Under the nose and tail of a vertical-take-off aircraft, a landing leg is held at the end of a horizontal keel. The leg is an upright 6061 aluminium tube, 60 mm outside. A second member must carry its vertical load out and up to the frame. Take the crossing of the leg's and keel's axes as datum. The underside of a 40 mm wide aluminium ring beam lies 270 mm above it, with its centreline 220 mm further outboard. The strut in the leg pushes up with as much as 5,500 N at touch-down. The joints see rain and spray. Twenty are made a year.

A straight strut on the line between the two joints works mainly in compression. It rises 270 mm over 220 mm, so it leans 50.8° from the horizontal and carries 5,500 / sin 50.8° = 7,100 N.

I saw it from 6061-T6 box section, 40 × 30 mm with 4 mm walls. The area is about 480 mm², so the axial stress is 15 MPa, low enough for a welded joint.

The 30 mm side lies in the plane of the slope. Cut level at the top, it makes a footprint of 30 / sin 50.8° = 38.7 mm, which stays on the 40 mm beam. A 40 mm side would overhang at 52 mm.

The lower end is sawn 20 mm from the leg's axis, then coped with a 60 mm hole saw. The cope wraps the tube over the brace's full width and gives the weld a close fit.

Welded all round against the spray, the brace is a closed box, and without a vent the heated air would blow out through the last of the weld. So a 4 mm hole is drilled in its underside before welding, 15 mm from the cope, and then stays open as a drain. It takes 16 mm² of the section, which leaves the axial stress at 15 MPa.

The part in build123d (millimetres):

```python
"""Leg brace. Runs from the axis of a leg up to the underside of the ring beam.

It is drawn lying down: x runs along the brace from the crossing of the leg's and keel's axes, and in place rises outboard at BRACE_ANGLE.
"""

import math
from build123d import *

RIM_Z = 800
FRAME_H, BOX_CORNER_R = 560, 0.5
BEAM_X, BEAM, BEAM_WALL = 735, 40, 4  # the ring beam's place, width and wall; the brace has the same width and wall
KEEL_Z = 250
FOOT_X = 515
LEG_D = 60
BRACE_H = 30
VENT_D, VENT_X = 4, 44  # in the underside, 15 from the cope: lets out the heated air in welding, then drains the brace


def box_section(w, h, wall):
    with BuildSketch() as section:
        RectangleRounded(w, h, wall + BOX_CORNER_R)
        RectangleRounded(w - 2 * wall, h - 2 * wall, BOX_CORNER_R, mode=Mode.SUBTRACT)
    return section.sketch


KEEL_RISE = RIM_Z - FRAME_H / 2 - KEEL_Z
COPE_X = 20  # a tube that is coped to a leg is sawn so far from the leg's axis
BRACE_ANGLE, BRACE_L = math.degrees(math.atan2(KEEL_RISE, BEAM_X - FOOT_X)), math.hypot(KEEL_RISE, BEAM_X - FOOT_X)
BRACE_COPE = Rot(0, BRACE_ANGLE, 0)

with BuildPart() as brace:
    extrude(Plane.YZ * box_section(BEAM, BRACE_H, BEAM_WALL), amount=BRACE_L + BEAM)
    split(bisect_by=Plane(BRACE_COPE * Location(Plane.YZ.offset(COPE_X))))
    split(bisect_by=Plane(BRACE_COPE).offset(KEEL_RISE), keep=Keep.BOTTOM)
    with Locations(BRACE_COPE):
        Hole(LEG_D / 2)
    with Locations((VENT_X, 0, 0)):
        Hole(VENT_D / 2, BRACE_H)  # from the hollow down, through the lower wall alone

result = brace.part
```
